- Rear third of a robot's lower skirt, seen by visitors; carries the switches. 2 a year.
- Datum: robot's axis, at the top of the base band; y back, z up, mm.
- Outside: about 203 radius at z 0, narrowing to half axes of about 142 × 128 at z 202. Side shells meet it 60° either side of the rear.
- Base band: M4 from below, radius 191, ±30° from the rear.
- Upper skirt, 3 thick, starts at z 203.5; the seam must not show light.
- Rear hatch: 120 wide, from z 130 up, 12 corner radius; M4 screws at x ±52, y 125, z 165.
- At z 75, side by side: rocker switch (22 neck), two fuse holders (15 neck), charging socket (12 neck). Heads stand up to 12 proud and must not be knocked.

A curved shell with a recess, wanted twice a year, suits powder printing: PA12, 3 mm thick, then painted. A third of the ring is about 350 mm across and is printed on end to fit the bed.

The switches sit on a flat 2.5 mm panel at y 164, sunk about 28.5 mm below the skin at the middle. Their 12 mm heads stay well inside the curve. The recess is 150 × 50 mm, which leaves finger room round four parts spaced 32 mm apart.

A flange stiffens the foot, with two bosses for M4 inserts. At the top, a lip rises 5 mm, reaches 3.5 mm into the upper skirt and closes the view through the seam.

The hatch opening is 0.7 mm larger than the hatch all round. Lugs behind its edge hold inserts, so the hatch can be removed often without wearing the nylon.

The part in build123d (millimetres):

```python
"""Bell rear. Here z counts from the floor: the brief's z 0, the top of the base band, is z 170."""

import math
from functools import cache
from build123d import *

UP, DOWN, LEFT, RIGHT, BACK, FRONT = (Vector(v) for v in ((0, 0, 1), (0, 0, -1), (1, 0, 0), (-1, 0, 0), (0, 1, 0), (0, -1, 0)))  # the robot's own sides
WALL = 3
SHELL_GAP = 0.7  # at the edge of a large shell that is fixed on its own
PLATE = 5
INSERT_L = 6
BASE_Z = 110
BASE_TOP = BASE_Z + PLATE
POST_L = 500
WAIST_Z = BASE_TOP + POST_L
FUSE_HOLE = 15.2
BAND_TOP = 170
BELLS = (60, 180, 300)
BAND_SCREW_R = 191
BELL_LUGS = (-30, 30)
SKIRT = ((160, 203, 203, 2), (215, 200, 199, 2), (265, 190, 186, 2), (305, 172, 165, 2), (345, 151, 139, 2.1), (395, 136, 120, 2.2),
         (470, 122, 101, 2.3), (540, 113, 88, 2.4), (625, 104, 77, 2.5))
BELL_TOP = 372
HATCH_W, HATCH_Z, HATCH_TOP, HATCH_R = 120, 300, 580, 12
HATCH_SCREWS = [(x, y, z) for y, z in ((125, 335), (99, 410), (71, 555)) for x in (-52, 52)]
SWITCH_Y, SWITCH_Z, SWITCH_PANEL_T, SWITCH_RECESS = 164, 245, 2.5, (75, 25)
SWITCH_HOLES = {"Main switch": (48, 23), "Logic fuse holder": (16, FUSE_HOLE), "Charge fuse holder": (-16, FUSE_HOLE),
                "Charge socket": (-48, 12.2)}  # x, hole


def around(turn, r=0, z=0):
    """A place at r from the robot's middle, so many degrees from the front, with x outward."""
    return Rot(0, 0, turn - 90) * Pos(r, 0, z)


def both_sides(half):
    """A whole outline from its right half."""
    return [*half, *((-p[0], *p[1:]) for p in half[::-1] if p[0])]


def rods(points, way, d, length):
    return [Solid.make_cylinder(d / 2, length, Plane(tuple(p), z_dir=way)) for p in points]


def bosses(points, way, d, length, within=None):
    """Round bosses, trimmed to the inside of a curved wall if one is given."""
    add([rod & within if within else rod for rod in rods(points, way, d, length)])


def holes(points, way, d, depth):
    add(rods(points, way, d, depth), mode=Mode.SUBTRACT)


def insert_holes(points, way, thread):
    holes(points, way, thread + 1, INSERT_L + 2.5)


def block(x, y, z):
    return Solid.make_box(x[1] - x[0], y[1] - y[0], z[1] - z[0], Plane((x[0], y[0], z[0])))


def outline(corners):
    """A polygon from (x, y) or (x, y, corner radius)."""
    turn = sum(a[0] * b[1] - a[1] * b[0] for a, b in zip(corners, [*corners[1:], corners[0]]))
    with BuildSketch() as shape:
        Polygon(*[c[:2] for c in (corners if turn > 0 else corners[::-1])], align=None)
        for c in corners:
            if c[2:] and c[2]:
                fillet(shape.vertices().sort_by_distance((*c[:2], 0))[0], c[2])
    return shape.sketch


def prism(sketch, y0, y1):
    """An outline in x and z, drawn from y0 back to y1."""
    return Solid.extrude(Plane.XZ.offset(-y0) * sketch.face(), (0, y1 - y0, 0))


def oval(a, b, n, x=0, z=0):
    """A full-bodied ellipse: n = 2 is plain, 4 nearly square."""
    rays = [(math.cos(t), math.sin(t)) for t in (math.pi / 2 + k * math.pi / 14 for k in range(28))]
    points = [Vector(x + a * c * r, b * s * r, z) for c, s in rays for r in [(abs(c) ** n + abs(s) ** n) ** (-1 / n)]]
    return Face(Wire([Edge.make_spline(points, periodic=True, parameters=list(range(29)))]))


def evened(rows, count):
    """Rows at even steps, on curves that pass through the given ones and never overshoot them."""
    steps = [math.hypot(b[0] - a[0], max(abs(v - u) for u, v in zip(a[1:4], b[1:4]))) for a, b in zip(rows, rows[1:])]
    rates = [[(v - u) / h for u, v in zip(a, b)] for a, b, h in zip(rows, rows[1:], steps)]
    slopes = [rates[0], *([2 * p * q / (p + q) if p * q > 0 else 0 for p, q in zip(a, b)] for a, b in zip(rates, rates[1:])), rates[-1]]
    out = []
    for i in range(count):
        s, k = i * sum(steps) / (count - 1), 0
        while k < len(steps) - 1 and s > steps[k]:
            s, k = s - steps[k], k + 1
        t, h = s / steps[k], steps[k]
        out.append([(1 + 2 * t) * (1 - t) ** 2 * a + t * (1 - t) ** 2 * h * p + t * t * (3 - 2 * t) * b + t * t * (t - 1) * h * q
                    for a, b, p, q in zip(rows[k], rows[k + 1], slopes[k], slopes[k + 1])])
    return out


@cache
def body(rows, wall=0, domed=False, count=20):
    """A smooth solid through rows, or what lies a wall's thickness inside it. A domed body is closed on top and open below."""
    rows = [r if len(r) == 5 else (r[0], -r[1], *r[1:]) for r in rows]
    inner = []
    for k, (z, x0, x1, b, n) in enumerate(rows):
        below, above = rows[max(k - 1, 0)], rows[min(k + 1, len(rows) - 1)]
        slopes = [(above[i] - below[i]) / (above[0] - below[0]) for i in (1, 2, 3)]
        drop = wall * math.sin(math.atan(-slopes[2])) if domed and slopes[2] < 0 else 0
        d0, d1, db = [wall * (1 if drop else math.hypot(1, s)) for s in slopes]
        inner.append((z - drop - bool(domed and wall and not k), x0 + d0, x1 - d1, b - db, n))
    return Solid.make_loft([oval((x1 - x0) / 2, b, n, (x0 + x1) / 2, z).outer_wire() for z, x0, x1, b, n in evened(inner, count)])


def skirt_section(z, inset):
    """The skirt's outline at one height, so far inside its skin."""
    rows = evened([(r[0], -r[1], *r[1:]) for r in SKIRT], 500)
    _, _, a, b, n = min(rows, key=lambda r: abs(r[0] - z))
    return oval(a - inset, b - inset, n)


def sector(middle, z0, z1):
    """A third of the round, less the seams."""
    half = math.radians(180 / len(BELLS))
    corners = [(SHELL_GAP, 0), *((SHELL_GAP + 500 * math.cos(half), s * 500 * math.sin(half)) for s in (-1, 1))]
    return around(middle, 0, z0) * Solid.extrude(outline(corners).face(), (0, 0, z1 - z0))


@cache
def skirt_shell():
    return body(SKIRT) - body(SKIRT, WALL)


def hatch_room(grow=0):
    return prism(outline(both_sides([(HATCH_W / 2 + grow, z, HATCH_R + grow) for z in (HATCH_Z - grow, HATCH_TOP + grow)])), 0, 300)


def hatch_seat(seats):
    """The rear hatch's opening, and the lugs behind its edge that it is screwed to."""
    add(hatch_room(SHELL_GAP), mode=Mode.SUBTRACT)
    edge = HATCH_W / 2 + 2 * SHELL_GAP
    for x, y, z in seats:
        lug = outline([(math.copysign(u, x), y + v) for u, v in ((edge - 16, -10), (edge + 10, -10), (edge + 10, 30), (edge, 30), (edge, 0),
                (edge - 16, 0))])
        add(Pos(0, 0, z - 7) * Solid.extrude(lug.face(), (0, 0, 14)) & body(SKIRT, WALL / 2))
    insert_holes(seats, FRONT, 4)


@cache
def bell():
    """The skirt's lower part as a whole ring, with a flange below and a lip that the upper skirt sits over."""
    feet = [around(turn + lug, BAND_SCREW_R, BAND_TOP).position for turn in BELLS for lug in BELL_LUGS]
    with BuildPart() as ring:
        add(skirt_shell() & block((-300, 300), (-300, 300), (BAND_TOP, BELL_TOP)))
        with BuildSketch(Plane.XY.offset(BAND_TOP)):
            add(skirt_section(BAND_TOP, WALL / 2))
            Circle(BAND_SCREW_R - 2, mode=Mode.SUBTRACT)
        extrude(amount=WALL)
        with BuildSketch(Plane.XY.offset(BELL_TOP)):
            add(skirt_section(BELL_TOP, 1))
            add(skirt_section(BELL_TOP, 9), mode=Mode.SUBTRACT)
        extrude(amount=-WALL)
        with BuildSketch(Plane.XY.offset(BELL_TOP - 1)):
            add(skirt_section(BELL_TOP, 5.5))
            add(skirt_section(BELL_TOP, 8), mode=Mode.SUBTRACT)
        extrude(amount=6)
        bosses(feet, UP, 11, 11)
        insert_holes(feet, UP, 4)
    return ring.part


@cache
def make_bell_rear():
    """With the switch recess."""
    recess = lambda grow: outline(both_sides([(SWITCH_RECESS[0] + grow, SWITCH_Z + s * (SWITCH_RECESS[1] + grow), 10 + grow) for s in (-1, 1)]))
    with BuildPart() as shell:
        add(bell() & sector(BELLS[1], 0, WAIST_Z))
        add(prism(recess(WALL), SWITCH_Y - SWITCH_PANEL_T, 300) & body(SKIRT, WALL / 2))
        add(prism(recess(0), SWITCH_Y, 300), mode=Mode.SUBTRACT)
        for x, d in SWITCH_HOLES.values():
            holes([(x, SWITCH_Y, SWITCH_Z)], FRONT, d, SWITCH_PANEL_T)
        hatch_seat(HATCH_SCREWS[:2])
    return shell.part


result = make_bell_rear()
```
